Every sprung wheel arm of a small tracked robot swings on a bearing that must also keep the overhung wheel upright. Distances are from the fixed washer at the bearing's inboard end.

- Turns on a fixed steel sleeve of 6.95 mm diameter
- Space along the sleeve: 14.2 mm, between the washer and an 11 mm flange
- Carries an arm 2 mm thick with a 9 mm bore, its inboard face at 0.8 mm; the two must never loosen
- Wheel's middle plane at 27 mm; wheel load up to 70 N
- Swings up to 26°, slowly and often; greased at assembly
- Wheel tilt from bearing play below 0.5°
- Dry, dusty surroundings
- 8,000 a year

The load acts about 20 mm beyond the bearing's middle, so length matters more than diameter. I use nearly all the space: 14 mm, with 0.2 mm of end play. A 7 mm bore leaves 0.05 mm on the sleeve, and 0.05 / 14 is a tilt of 0.2°.

The tilting moment of 1.4 N m gives a peak pressure of 6 × 1,400 / 14² / 7 = 6 MPa, plus 0.7 MPa from the direct load. Greased brass on steel bears that at slow swings.

The bush is turned from brass bar. Its 11 mm body ends in a shoulder for the arm, and an 8.95 mm spigot passes through the arm's bore. The spigot's end is then rolled over into a rim 10.6 mm across and 0.7 mm thick. This grips the arm without a screw or weld. The bar must be C260 brass, which is ductile enough to be formed this way; the usual free-cutting brass may crack at the rim.

CAD program (CadQuery, mm):

```python
"""Pivot bush. Its end is rolled over the arm, with a mandrel in the bore."""

import cadquery as cq

SHEET = 2
CHAMFER = 0.3
BUSH_D = 11
BUSH_BORE = 7
BUSH_L = 14
BUSH_SPIGOT = 8.95
BUSH_RIM = (10.6, 0.7)
BUSH_BODY = BUSH_L - SHEET - BUSH_RIM[1]


def bush_blank(length):
    """The pivot bush without its rim, its outboard end on z = 0. The turned blank's spigot is 0.7 mm longer, to fill the rim."""
    return (
        cq.Workplane("XY")
        .circle(BUSH_D / 2)
        .extrude(BUSH_BODY)
        .union(cq.Workplane("XY").circle(BUSH_SPIGOT / 2).extrude(length))
        .faces(">Z")
        .workplane()
        .hole(BUSH_BORE)
        .faces("<Z")
        .edges()
        .chamfer(CHAMFER)
    )


blank = bush_blank(BUSH_L)
rim = (
    cq.Workplane("XY", origin=(0, 0, BUSH_L))
    .circle(BUSH_RIM[0] / 2)
    .circle(BUSH_BORE / 2)
    .extrude(-BUSH_RIM[1])
)

result = blank.union(rim)
```
